In a robot servo, this shaft takes torque from the wheel fixed on it and drives the output wheel. Heights run from the lower shim's upper face, z = 0.

- Output wheel: module 0.8, 44 teeth, 20°, profile shift −0.3, z = 0.5 to 11.5, axis 22.4 mm away.
- Wheel to be carried: 6 mm wide, at z = 12 to 18, torque 6.95 N·m.
- Another gear's wheel, 23.7 mm across, passes at z = 18.5 to 22 with its axis 16.8 mm away.
- Bearings: bushes of 5 mm bore, 5 mm long, starting 0.8 mm below z = 0 and 0.8 mm above the upper shim's lower face. Shims are 0.5 mm thick.
- The upper shim's lower face is at z = 22.8, and 0.2 mm of end play is wanted.
- Worst load: 1.45 kN at the teeth, up to 1.3 kN on the lower bush.
- Greased; 1,000 a year.

The centre distance of 22.4 mm gives 56 teeth in all, so the pinion has 12, with a shift of +0.3 against undercut. One solid piece of 16MnCr5 carries teeth, wheel seat and both journals; it is turned, hobbed, case-hardened and ground.

Full teeth run from z = 0 to 12 and cover the output wheel with half a millimetre over at either end. Above them the same teeth, turned down to 10.72 mm, form a 6 mm stub for the wheel. The torque goes through teeth, so the press only has to hold the wheel in place.

Over the stub the shaft narrows to a 7.8 mm neck. The passing wheel's tips come within 4.95 mm of the axis: the stub, at 5.36 mm radius, would hit them, while the neck clears them by 1 mm.

The 4.99 mm journals see about 1,300 × 3.3 / 12.2 = 350 MPa in bending at the lower shoulder, which has a 0.2 mm root radius. The shoulders are 22.6 mm apart for the end play.

The model, in build123d:

```python
"""Fourth pinion. Here z = 0 is the servo's front face, so the brief's z = 0 lies at z = -29.5; the way up is the same."""

import math
from collections import namedtuple
from build123d import *

def polar(radius, angle, origin=(0, 0)):
    return (origin[0] + radius * math.cos(math.radians(angle)), origin[1] + radius * math.sin(math.radians(angle)))


LEAD_IN = 0.3  # chamfer at the mouth of a seat and at the end of a shaft
HOLE_CHAMFER = 0.2
Mesh = namedtuple("Mesh", "module pinion wheel bearing")  # bearing: the direction from the wheel's axis to the pinion's
MESHES = [Mesh(0.4, 14, 46, 130), Mesh(0.4, 13, 48, -84), Mesh(0.5, 12, 46, -2), Mesh(0.7, 12, 36, 45), Mesh(0.8, 12, 44, -14)]
PRESSURE_ANGLE = 20
SHIFT = 0.3  # profile shift: plus on pinions, minus on wheels
THINNING = 0.016  # of each tooth, for backlash
DECK_Z, WELL_Z = -18, -30  # floors of the middle case
MID_CEILING_Z = -6.2
TOP_CEILING_Z = -3.2
CompoundGear = namedtuple("CompoundGear", "journal floor ceiling wheel_z wheel_w teeth stub neck")  # teeth, stub: from and to
END_PLAY = 0.2  # of a gear and its shims
SHIM_T = 0.5


def compound_gear(journal, floor, ceiling, wheel_z, wheel_w, wheel_below=False, neck=0, low_neck_l=0, high_neck_l=0):
    """Teeth and stub fill the height between the shims, but for a plain neck that lets another wheel by."""
    low, high = floor + SHIM_T + low_neck_l, round(ceiling - SHIM_T - END_PLAY - high_neck_l, 3)
    step = wheel_z + wheel_w if wheel_below else wheel_z
    teeth, stub = ((step, high), (low, step)) if wheel_below else ((low, step), (step, high))
    return CompoundGear(journal, floor, ceiling, wheel_z, wheel_w, teeth, stub, neck)


GEARS = {
    1: compound_gear(journal=3, floor=DECK_Z, ceiling=TOP_CEILING_Z, wheel_z=-17, wheel_w=3, wheel_below=True),
    2: compound_gear(journal=3, floor=DECK_Z, ceiling=TOP_CEILING_Z, wheel_z=-7, wheel_w=2.5, neck=4.6, low_neck_l=6),
    3: compound_gear(journal=3, floor=DECK_Z, ceiling=MID_CEILING_Z, wheel_z=-11, wheel_w=3.5, neck=6.8, high_neck_l=0.6),
    4: compound_gear(journal=5, floor=WELL_Z, ceiling=MID_CEILING_Z, wheel_z=-17.5, wheel_w=6, neck=7.8, high_neck_l=4.6),
}
STUB_ADDENDUM = 0.7
GEAR_JOURNAL_D, JOURNAL_ROOT_R = {3: 2.99, 5: 4.99}, 0.2  # ground to f7, as the bushes ask
BUSH_L = {3: 3, 5: 5}
MIN_Z = (Align.CENTER, Align.CENTER, Align.MIN)


def turned(points):
    """The half section of a round piece, from (radius, z) corners."""
    with BuildSketch(Plane.XZ) as section:
        with BuildLine():
            Polyline(*points, close=True)
        make_face()
    return section.sketch


def from_front(z, points):
    return Locations(*[Pos(x, y, z) for x, y in points])


def from_behind(z, points):
    return Locations(*[Pos(x, y, z) * Rot(180, 0, 0) for x, y in points])


def level(sketch, z):
    return sketch.moved(Pos(0, 0, z))


def tip_d(module, teeth, shift):
    return module * (teeth + 2 + 2 * shift)


def root_d(module, teeth, shift):
    return module * (teeth - 2.5 + 2 * shift)


def pinion_tip_d(stage):
    return tip_d(MESHES[stage - 1].module, MESHES[stage - 1].pinion, SHIFT)


def stub_d(gear):
    return round(MESHES[gear].module * (MESHES[gear].pinion + 2 * STUB_ADDENDUM), 2)


def shoulders(gear):
    """Heights of the two faces of a pinion that run on the shims."""
    return GEARS[gear].floor + SHIM_T, GEARS[gear].ceiling - SHIM_T - END_PLAY


def journal_l(gear):
    return SHIM_T + BUSH_L[GEARS[gear].journal]


def stub_on_top(gear):
    return GEARS[gear].stub > GEARS[gear].teeth


def half_tooth(module, teeth, shift, thinning, radius):
    """Half the angle that an involute tooth takes at that radius."""
    pressure = math.radians(PRESSURE_ANGLE)
    roll = math.acos(min(1, module * teeth / 2 * math.cos(pressure) / radius))
    at_pitch = (math.pi / 2 + 2 * shift * math.tan(pressure) - thinning / module) / teeth
    return math.degrees(at_pitch + math.tan(pressure) - pressure - math.tan(roll) + roll)


def toothed(module, teeth, shift, inner_d=None, outer_d=None, thinning=THINNING):
    """An involute outline with a tooth on +x, between the root and tip circles or two others."""
    inner, outer = (inner_d or root_d(module, teeth, shift)) / 2, (outer_d or tip_d(module, teeth, shift)) / 2
    start = max(inner, module * teeth / 2 * math.cos(math.radians(PRESSURE_ANGLE)))
    radii = [start + (outer - start) * f for f in (0, 0.12, 0.35, 0.65, 1)]
    flank = [(r, half_tooth(module, teeth, shift, thinning, r)) for r in radii]
    foot, step = flank[0][1], 360 / teeth
    with BuildLine() as tooth:
        for side in (-1, 1):
            ThreePointArc(*[polar(r, side * half) for r, half in flank[:3]])
            ThreePointArc(*[polar(r, side * half) for r, half in flank[2:]])
            if start > inner:
                Line(polar(inner, side * foot), polar(start, side * foot))
        ThreePointArc(*[polar(outer, side * flank[-1][1]) for side in (-1, 0, 1)])
        ThreePointArc(*[polar(inner, turn) for turn in (foot, step / 2, step - foot)])
    with BuildSketch() as outline:
        make_face([edge.rotate(Axis.Z, k * step) for k in range(teeth) for edge in tooth.edges()])
    return outline.sketch


def journal(gear):
    """A pinion's journal, standing on its shoulder at z = 0."""
    radius, length, root = GEAR_JOURNAL_D[GEARS[gear].journal] / 2, journal_l(gear), JOURNAL_ROOT_R
    with BuildPart() as part:
        with BuildSketch(Plane.XZ):
            with BuildLine():
                Polyline((radius, root), (radius, length - HOLE_CHAMFER), (radius - HOLE_CHAMFER, length), (0, length), (0, 0), (radius + root, 0))
                RadiusArc((radius + root, 0), (radius, root), root)
            make_face()
        revolve(axis=Axis.Z)
    return part.part


gear = 4

size, mesh, (bottom, top) = GEARS[gear], MESHES[gear], shoulders(gear)
low, high = min(*size.teeth, *size.stub), max(*size.teeth, *size.stub)
root, end = size.stub if stub_on_top(gear) else size.stub[::-1]
stub, beyond = stub_d(gear) / 2, pinion_tip_d(gear + 1)
with BuildPart() as part:
    extrude(level(toothed(mesh.module, mesh.pinion, SHIFT), low), high - low, dir=(0, 0, 1))
    revolve(turned([(stub, root), (stub, end - math.copysign(LEAD_IN, end - root)), (stub - LEAD_IN, end), (beyond, end), (beyond, root)]), Axis.Z, mode=Mode.SUBTRACT)
    if size.neck:
        with Locations((0, 0, bottom)):
            Cylinder(size.neck / 2, top - bottom, align=MIN_Z)
    for side, z in ((from_front, top), (from_behind, bottom)):
        with side(z, [(0, 0)]):
            add(journal(gear))

result = part.part
```
